A tracked forestry machine has two service openings in its hull, one in the underside and one in the nose. Each needs a removable cover. 40 are needed a year.

- The opening is 200 × 160 mm with 25 mm corner radii, in flat 10 mm plate.
- Four M8 threads lie round it, 230 × 190 mm apart, on the same centre.
- The cover keeps out mud, stones and branches. The hull is not watertight and has its own drains.
- The hull plate round the opening carries the machine if it grounds.
- Under the machine, cover and fasteners together may stand out 25 mm at most.
- A mechanic removes it in the forest with one spanner.

This is a lid against dirt, so a flat plate is enough. I laser-cut it from 4 mm S235 and paint it; there is nothing to fold.

The plate is 258 × 218 mm and overlaps the opening by 29 mm all round. That puts each bolt 14 mm from the edge, and the 14 mm corner radii run concentric with the bolts. The four holes are 9 mm, which leaves M8 bolts room for the tolerance of a welded hull.

With ordinary hexagon heads of 5.3 mm, the cover stands out 9.3 mm, well inside the 25 mm allowed. One 13 mm spanner opens it.

A pointed stump that hits the middle of the opening will dent 4 mm plate. I accept that, because the cover is cheap and comes off with four bolts. Both openings take the same piece.

The part in FreeCAD (millimetres):

```python
"""Hatch cover."""

import FreeCAD as App
import Part
from FreeCAD import Vector

SIDES = (1, -1)  # right, left
CLEAR = {3: 3.4, 4: 4.5, 6: 6.6, 8: 9, 10: 11, 12: 13.5, 14: 15.5}  # clearance holes by thread
HATCH_BOLTS = (230, 190)
HATCH_T = 4


def pairs(points):
    return [(side * x, y) for x, y in points for side in SIDES]


def grid(x, y):
    return pairs([(x / 2, y / 2), (x / 2, -y / 2)])


length, width = [size + 28 for size in HATCH_BOLTS]
plate = Part.makeBox(length, width, HATCH_T, Vector(-length / 2, -width / 2, 0))
corners = [
    e for e in plate.Edges
    if abs(e.Vertexes[0].X - e.Vertexes[1].X) < 1e-6
    and abs(e.Vertexes[0].Y - e.Vertexes[1].Y) < 1e-6
]
plate = plate.makeFillet(14, corners)

holes = [
    Part.makeCylinder(CLEAR[8] / 2, HATCH_T + 2, Vector(x, y, -1))
    for x, y in grid(*HATCH_BOLTS)
]
cover = plate.cut(holes)

result = cover
Part.show(result)
```
